Body of a small steering servo, between a cover and a lid. Datum: output axis at the servo's base; y toward the output end, in mm.

- Outline 20 x 40, y -30 to 10; joints at z 5.5 and 30.8, each with a rubber ring squeezed to 0.4 and four M2 screws at x ±8.1, y 8.1 and -28.1.
- Tabs: underside z 27, M3 screws at x ±5, y 14 and -34.
- Motor: 17 across, axis y -19.75, face z 20.7, M1.6 screws at x ±5.5; pinion up to z 26.4. It sheds 4 W.
- First wheel: 15.7 across, z 24.8 to 25.8, on a fixed 2 mm pin at y -10.75; it meshes with that pinion.
- Above the pinion: a 4 x 2.5 bush, top at z 30.4, inside a turning hollow 7.4 across.
- Output: wheel 17.1 across; 9 x 4 bearing, top at z 24.6, 150 N. Sensor flange below at z 19.5, screws at x ±6.2.
- Round-ended board, 17.2 wide, at z 2.6 to 3.4; lead at the output end, through a rubber grommet.
- Mud and splashes outside; 1,500 a year.

Heat and close seats decide for aluminium: 6061, milled from above and below, then anodised black. A deck is left between gear room and motor bay, 3.9 mm thick over the motor. The pin stands 3.5 mm deep in it, in a blind seat.

The bush needs support above a spinning pinion, so a tower 6.6 mm across rises 5.8 mm from the deck, 0.4 mm clear of the hollow. A 1.5 mm high window in its side lets the first wheel in.

The motor's bore is 17.06 mm, close enough to pass its heat to the wall. Six slots, 1.8 mm wide at 3.5 mm pitch, leave fins round a core with round ends: 0.5 mm deep along the sides, 3.9 mm at the corners. The lowest slot leaves a post round each lid screw.

Spigots 18.6 mm wide locate cover and lid. The M2 holes lie outside them, so they open no way into the sealed room.

CAD program (FreeCAD, mm):

```python
"""Middle case."""

import math
import FreeCAD as App
import Part
from FreeCAD import Vector

WIDTH = 20
LENGTH = 40
CORNER_R = 1.7
CENTRE_Y = -10  # the case's middle, from the output axis
CASE_LOW, CASE_TOP = 5.5, 30.8
LIP_R = 9.3
LIP_LOW = 2.5
LIP_TOP = 32
LEAD_IN = 0.2
FIN_COUNT, FIN_PITCH, FIN_TOP, FIN_GAP, CORE_R = 6, 3.5, 25, 1.8, 9.5  # the slots run round a core with round ends, and so are deep at the corners
FIN_LEVELS = [FIN_TOP - FIN_GAP / 2 - k * FIN_PITCH for k in range(FIN_COUNT)]  # each slot's lower wall
SCREW_POST_R, SCREW_POST_BLEND = 1.5, 4.2  # the lowest slot leaves a post round each lid screw
TAB_Z, TAB_T, TAB_SPAN, TAB_R = 27, 2.5, 54.4, 3
TAB_HOLE, TAB_SLOT, TAB_PITCH_X, TAB_PITCH_Y = 4.3, 2.8, 10, 48  # the standard servo's hole pattern
TAB_HOLES = [(i * TAB_PITCH_X / 2, CENTRE_Y + j * TAB_PITCH_Y / 2) for j in (-1, 1) for i in (-1, 1)]
SCREW_INSET = 1.9
CORNERS = [(i * (WIDTH / 2 - SCREW_INSET), CENTRE_Y + j * (LENGTH / 2 - SCREW_INSET)) for j in (-1, 1) for i in (-1, 1)]
CORNER_THREADS = ((CASE_LOW, FIN_LEVELS[-2]), (CASE_TOP, FIN_LEVELS[0] + FIN_GAP))  # each is tapped from a joint face through into a slot
STAGE_1 = (0.3, 9, 51, 1)
STAGE_4 = (0.5, 10, 33, 4.4)
LIGHT_PRESS = 0.01
CENTRE_PIN_Y = -STAGE_4[0] * (STAGE_4[1] + STAGE_4[2]) / 2
MOTOR_Y = CENTRE_PIN_Y - STAGE_1[0] * (STAGE_1[1] + STAGE_1[2]) / 2
PIN_D = 2
PIN_SEAT_DEPTH = 3.5
PIN_SEAT_BEVEL = 0.1
THRUST_T = 0.2
DECK_Z, GEAR_ROOM_R = 24.6, 8.7
FIRST_PINION_L = 2.8
HAT_PINION_L = 4
UPPER_PINION_L = 6.8
FIRST_Z = DECK_Z + THRUST_T
UPPER_Z = FIRST_Z + FIRST_PINION_L + THRUST_T
TRAIN_TOP = UPPER_Z + UPPER_PINION_L
HAT_PINION_Z = TRAIN_TOP - HAT_PINION_L
TOWER_D, TOWER_TOP, TOWER_BORE, TOWER_BORE_TOP, WINDOW_R, WINDOW_H = 6.6, HAT_PINION_Z - THRUST_T, 4.2, 26.8, 8.1, 1.5
BUSH_D = 4
BUSH_L = 2.5
LOWER_BEARING = (4, 9, 4, 5.6)  # 684, shielded: bore, outside, width and inner ring
LOWER_SEAT_D = LOWER_BEARING[1] - LIGHT_PRESS / 2  # light press fit
MOTOR_FACE_Z = 20.7
MOTOR_BORE = 17.06
MOTOR_SCREW_X, MOTOR_SCREW_Z, MOTOR_SCREW_RECESS, SMALL_CLEAR = 5.5, MOTOR_FACE_Z + 1.2, 3.3, 1.8
BAY_R = 8.2
POT_Z = 19.5
POT_PILOT_D = 7.4
POT_SCREW_X = 6.2
BOARD_R, BOARD_T, BOARD_PLAY, BOARD_SLACK = 8.6, 0.8, 0.1, 0.1  # the slack leaves room for a thick board, which would otherwise hold the lid open
BOARD_SEAT_Z = LIP_LOW + BOARD_SLACK + BOARD_T
NOTCH_W = 3
NOTCH_H = 7


def cylinder(radius, low, top, x=0, y=0):
    return Part.makeCylinder(radius, top - low, Vector(x, y, low))


def obround(radius, low, top, near=2 * CENTRE_Y, far=0):
    """Two half circles on the case's centre line, and the band between them."""
    a, b = Vector(radius, near, low), Vector(radius, far, low)
    c, d = Vector(-radius, far, low), Vector(-radius, near, low)
    wire = Part.Wire([
        Part.LineSegment(a, b).toShape(),
        Part.Arc(b, Vector(0, far + radius, low), c).toShape(),
        Part.LineSegment(c, d).toShape(),
        Part.Arc(d, Vector(0, near - radius, low), a).toShape(),
    ])
    return Part.Face(wire).extrude(Vector(0, 0, top - low))


def rounded_block(length, radius, low, top):
    """A block as wide as the case, with its upright edges rounded."""
    block = Part.makeBox(WIDTH, length, top - low, Vector(-WIDTH / 2, CENTRE_Y - length / 2, low))
    upright = [e for e in block.Edges if e.BoundBox.ZLength > (top - low) / 2]
    return block.makeFillet(radius, upright)


def polar(radius, degrees):
    return Vector(radius * math.cos(math.radians(degrees)), radius * math.sin(math.radians(degrees)), 0)


def towards(centre, target, distance):
    return centre + (target - centre).normalize() * distance


def post_blend_angle():
    """The direction of the blend from the core to the screw post of the +x +y corner, on the long side."""
    post, core, reach = math.hypot(*CORNERS[-1]), CORE_R + SCREW_POST_BLEND, SCREW_POST_R + SCREW_POST_BLEND
    return 45 - math.degrees(math.acos((core**2 + post**2 - reach**2) / (2 * core * post)))


def core_with_posts(low, top):
    """The core, with a post blended into it at each corner."""
    angle = post_blend_angle()
    corner = Vector(CORNERS[-1][0], CORNERS[-1][1], 0)
    arcs = []
    for direction in (angle, 90 - angle):
        centre = polar(CORE_R + SCREW_POST_BLEND, direction)
        on_core = polar(CORE_R, direction)
        on_post = towards(centre, corner, SCREW_POST_BLEND)
        middle = towards(centre, (on_core + on_post) * 0.5, SCREW_POST_BLEND)
        arcs.append((on_core, middle, on_post))
    first, last = arcs
    post = [
        Part.Arc(*first).toShape(),
        Part.Arc(first[2], corner + polar(SCREW_POST_R, 45), last[2]).toShape(),
        Part.Arc(last[2], last[1], last[0]).toShape(),
    ]

    def core_arc(start, end):
        return Part.Arc(polar(CORE_R, start), polar(CORE_R, (start + end) / 2), polar(CORE_R, end)).toShape()

    up = Vector(0, 0, 1)
    half = [core_arc(0, angle)] + post + [core_arc(90 - angle, 90 + angle)]
    half += [e.rotated(Vector(0, 0, 0), up, 90) for e in post]
    half += [core_arc(180 - angle, 180)]
    half += [Part.LineSegment(Vector(-CORE_R, 0, 0), Vector(-CORE_R, 2 * CENTRE_Y, 0)).toShape()]
    wire = Part.Wire(half + [e.rotated(Vector(0, CENTRE_Y, 0), up, 180) for e in half])
    core = Part.Face(wire).extrude(Vector(0, 0, top - low))
    return core.translated(Vector(0, 0, low))


def slot(z, posts=False):
    """What a slot takes out of the case."""
    block = Part.makeBox(2 * WIDTH, 2 * LENGTH, FIN_GAP, Vector(-WIDTH, CENTRE_Y - LENGTH, z))
    core = core_with_posts(z, z + FIN_GAP) if posts else obround(CORE_R, z, z + FIN_GAP)
    return block.cut(core)


case = rounded_block(LENGTH, CORNER_R, CASE_LOW, CASE_TOP)

# Tabs with open slots
tabs = rounded_block(TAB_SPAN, TAB_R, TAB_Z, TAB_Z + TAB_T)
for x, y in TAB_HOLES:
    tabs = tabs.cut(cylinder(TAB_HOLE / 2, TAB_Z, TAB_Z + TAB_T, x, y))
    slot_y = y if y > 0 else y - TAB_HOLE
    tabs = tabs.cut(Part.makeBox(TAB_SLOT, TAB_HOLE, TAB_T, Vector(x - TAB_SLOT / 2, slot_y, TAB_Z)))
case = case.fuse(tabs).removeSplitter()

# Spigots for lid and cover
spigot = obround(LIP_R, LIP_LOW, LIP_TOP)
rims = [e for e in spigot.Edges if e.BoundBox.ZLength < 1]
case = case.fuse(spigot.makeChamfer(LEAD_IN, rims)).removeSplitter()

# Slots that leave the cooling fins
for z in FIN_LEVELS:
    case = case.cut(slot(z, posts=z == FIN_LEVELS[-1]))

# Gear room, round the tower that carries the hat gear's lower bush over the motor pinion
case = case.cut(obround(GEAR_ROOM_R, DECK_Z, LIP_TOP))
tower = cylinder(TOWER_D / 2, DECK_Z, TOWER_TOP, y=MOTOR_Y)
tower = tower.cut(cylinder(WINDOW_R, DECK_Z, DECK_Z + WINDOW_H, y=CENTRE_PIN_Y))
case = case.fuse(tower).removeSplitter()

# Bay for sensor and wires, the board's rebate, and the motor's bore
case = case.cut(obround(BAY_R, 0, POT_Z, near=MOTOR_Y))
case = case.cut(obround(BOARD_R + BOARD_PLAY, 0, BOARD_SEAT_Z))
case = case.cut(cylinder(MOTOR_BORE / 2, 0, MOTOR_FACE_Z, y=MOTOR_Y))
case = case.cut(cylinder(TOWER_BORE / 2, 0, TOWER_BORE_TOP, y=MOTOR_Y))
case = case.cut(Part.makeBox(NOTCH_W, WIDTH / 2, CASE_LOW + NOTCH_H, Vector(-NOTCH_W / 2, CENTRE_Y + LENGTH / 2 - WIDTH / 4, 0)))

# Seats and holes in the deck
case = case.cut(cylinder(POT_PILOT_D / 2, POT_Z, DECK_Z))
case = case.cut(cylinder(LOWER_SEAT_D / 2, DECK_Z - LOWER_BEARING[2], DECK_Z))
case = case.cut(cylinder(PIN_D / 2, DECK_Z - PIN_SEAT_DEPTH, DECK_Z, y=CENTRE_PIN_Y))
case = case.cut(Part.makeCone(PIN_D / 2, PIN_D / 2 + PIN_SEAT_BEVEL, PIN_SEAT_BEVEL, Vector(0, CENTRE_PIN_Y, DECK_Z - PIN_SEAT_BEVEL)))
case = case.cut(cylinder(BUSH_D / 2, TOWER_TOP - BUSH_L, TOWER_TOP, y=MOTOR_Y))
for side in (-1, 1):
    case = case.cut(cylinder(SMALL_CLEAR / 2, MOTOR_FACE_Z, DECK_Z, side * MOTOR_SCREW_X, MOTOR_Y))
    case = case.cut(cylinder(MOTOR_SCREW_RECESS / 2, MOTOR_SCREW_Z, DECK_Z, side * MOTOR_SCREW_X, MOTOR_Y))
    case = case.cut(cylinder(1.6 / 2, POT_Z, DECK_Z, side * POT_SCREW_X))  # M1.6
for face, end in CORNER_THREADS:
    for x, y in CORNERS:
        case = case.cut(cylinder(2 / 2, min(face, end), max(face, end), x, y))  # M2

result = case.removeSplitter()
Part.show(result)
```
